To bend a finger of an artificial hand, an M4 lead screw moves this part to and fro, and two links beside it pull on the finger's crank; forty a year. The links are 1.5 mm thick with 3 mm eyes, pivot level with the screw's axis, and move in a channel 11 mm wide. Below the axis runs a groove 7.56 mm wide and 1 mm deep, with its floor at 7 mm, and a fixed roof lies 3.66 mm above. At the forward end of travel the links' pivot stands 0.8 mm behind the screw's end; there a lug in the groove, 3 mm wide and reaching up to 6 mm below the axis, with its rear face 1.5 mm behind the screw's end, must catch the part 0.3 mm further on. Gripping pulls with 125 N, an overload with 1,330 N, and a push on the finger lifts it with up to 120 N or, at the forward end of travel, presses it down with up to 310 N.

Pivots, thread and guide in one piece leave no joints to work loose, so I mill it from 7075 aluminium and hard anodise it for sliding.

The body is 7 mm long and 7.5 mm wide, which leaves 1.75 mm beside the thread. Its foot fits the groove with 0.06 mm of play, which stops it turning with the screw. Its top and foot run 0.06 mm from roof and floor, so the roof takes a lift before the screw bends.

The trunnions are 2.96 mm across and as long as the links are thick. In an overload each carries 665 N: about 97 MPa in shear, and 210 MPa in bending over a lever of 0.8 mm.

A full-length foot would meet the lug too early. It is therefore cut away 5.8 mm below the axis, except for a heel of 2.5 mm at the rear. The front passes 0.2 mm over the lug, the heel strikes it, and about 3.5 mm of full thread is still on the screw. The heel alone, 0.94 mm deep in the groove, keeps the part from turning: a pull of 125 N takes about 45 N mm at the thread, which puts 7 N on the heel's side. It also takes the push down, but the pivots stand 1 mm in front of it. That overhang bends the screw with up to 310 N mm, which with the thrust makes about 270 MPa in its core; cold-drawn stainless steel bears that.

The part in build123d (millimetres):

```python
"""Drive nut. Its heel runs in the guide; the step before the heel passes over the stop."""

import cmath
import math
from collections import namedtuple
from build123d import *

TRUNNION_D = 3
LINK_T = 1.5
BASE_Y, SCREW_Y = -16, -10
NOSE_D = 8
NOSE_PITCH = 0.5
SCREW_D = 4
NUT_L, NUT_W, NUT_TOP, GUIDE_DEPTH, GUIDE_PLAY = 7, 7.5, 3.6, 1, 0.06
NUT_HEEL = 2.5
PITCH = {2: 0.4, 2.5: 0.45, 3: 0.5, 4: 0.7, 5: 0.8, NOSE_D: NOSE_PITCH}
X = Vector(1, 0, 0)


def xy(c):
    return c.real, c.imag


def belt(*circles):
    """The face inside a belt that runs anticlockwise round circles (x, y, r); r = 0 is a corner, r < 0 a hollow."""
    spans = []
    for (x0, y0, r0), (x1, y1, r1) in zip(circles, circles[1:] + circles[:1]):
        a, b = complex(x0, y0), complex(x1, y1)
        out = (b - a) / abs(b - a) * cmath.rect(1, -math.acos((r0 - r1) / abs(b - a)))
        spans.append((a + r0 * out, b + r1 * out))
    edges = []
    for (a, b), (c, _) in zip(spans, spans[1:] + spans[:1]):
        edges.append(Edge.make_line(xy(a), xy(b)))
        if abs(c - b) > 1e-6:
            edges.append(Edge.make_tangent_arc(xy(b), xy(b - a), xy(c)))
    return Face(Wire(edges))


def outline(points):
    """The face inside a polygon; turned pieces give it as (x, radius)."""
    points = list(points)
    turn = sum(a[0] * b[1] - a[1] * b[0] for a, b in zip(points, points[1:] + points[:1]))
    return Face(Wire.make_polygon(points if turn > 0 else points[::-1]))


def bay(x0, x1, width, r):
    """A rectangle about the x axis with round corners."""
    return belt((x0 + r, r - width / 2, r), (x1 - r, r - width / 2, r), (x1 - r, width / 2 - r, r), (x0 + r, width / 2 - r, r))


Bore = namedtuple("Bore", "at along d depth kind mouth", defaults=("drill", 0))


def core(bore):
    """Diameter and depth of the drill under a blind hole."""
    return (round(bore.d - PITCH[bore.d], 2), bore.depth + 2.5 * PITCH[bore.d]) if bore.kind == "blind tap" else (bore.d, bore.depth)


def drill(bores):
    """Cuts the holes into the piece that is being built."""
    for b in bores:
        r, (d, depth) = b.d / 2, core(b)
        points = [(0, 0), *([(0, b.mouth / 2), (b.mouth / 2 - r, r)] if b.mouth else [(0, r)]), (b.depth, r)]
        points += [(b.depth, d / 2), (depth, d / 2)] if b.kind == "blind tap" else []
        points += [(depth + (0.3 * d if b.kind.startswith("blind") else 0), 0)]
        revolve(Plane(b.at, z_dir=b.along).location * Rot(0, -90, 0) * outline(points), Axis(b.at, b.along), mode=Mode.SUBTRACT)


NUT_BORES = [Bore(X * NUT_L / 2, -X, SCREW_D, NUT_L, "tap", SCREW_D + 0.4)]
NUT_FOOT, NUT_STEP = BASE_Y - GUIDE_DEPTH + GUIDE_PLAY - SCREW_Y, BASE_Y + 0.2 - SCREW_Y


def nut_side():
    return Rot(0, 0, 90) * bay(NUT_FOOT, NUT_TOP, NUT_L, 0.5)


side = nut_side() - Pos(0, NUT_STEP - 1) * bay(NUT_HEEL - NUT_L / 2, NUT_L, 2, 0)
bores = NUT_BORES

with BuildPart() as nut:
    extrude(side, NUT_W / 2, both=True)
    Cylinder(TRUNNION_D / 2 - 0.02, NUT_W + 2 * LINK_T + 0.1)
    chamfer([e for e in nut.edges().filter_by(GeomType.CIRCLE) if abs(e.center().Z) > NUT_W / 2 + 1], 0.2)
    drill(bores)

result = nut.part
```
